Under a belt washer hangs a removable solvent tray. It rests on two carriers, one at each side.

- The washer's stainless side plates have their inner faces 680 mm apart. Each has a lobe at the bottom, 160 mm long from front to back, to which a carrier can be fixed.
- The tray is 670 mm wide and 250 mm long. Its front stands 160 mm ahead of the lobes, its floor 3 mm above their lower edge.
- Full, it weighs about 17 kg. Someone may press on a carrier's front end with 300 N.
- Small stops against sliding are added later: one on the carrier's front end, one on top of it behind the tray.
- The tray must not shift sideways.
- Solvent and paint drip on everything.
- 50 a year.

Most of the tray hangs in front of the plates, so each carrier is a short cantilever. An angle suits it: one leg lies under the tray, the other stands against the plate.

I use 30 × 30 × 3 mm angle in 304, which welds to the stainless plates and needs no paint in the solvent. It is only sawn, to 310 mm. About 160 mm reaches forward under the tray and 150 mm lies along the lobe for the weld, with room behind the tray for the rear stop.

A push of 300 N at the front gives 300 × 0.161 = 48 Nm at the lobe. With a section modulus of about 650 mm³ that is 74 MPa. Ahead of the lobe the angle is free to move sideways, so it bends askew, and that raises the peak by about a quarter, to 92 MPa. This is still well under the yield of 304, about 210 MPa. The full tray adds little.

The lower leg supports 25 mm of the tray's floor. The upright leg stands 2 mm from the tray's side and keeps it in the middle.

The model, in CadQuery:

```python
"""Tray carrier, drawn standing on end: its length runs along z. The leg along x lies under the tray, the leg along y stands against the plate."""

import cadquery as cq

CARRIER = 30
CARRIER_T = 3
CARRIER_L = 310

t, w = CARRIER_T, CARRIER
angle = (
    cq.Workplane("XY")
    .polyline([(0, 0), (w, 0), (w, t), (t, t), (t, w), (0, w)])
    .close()
    .extrude(CARRIER_L)
)

result = angle
```
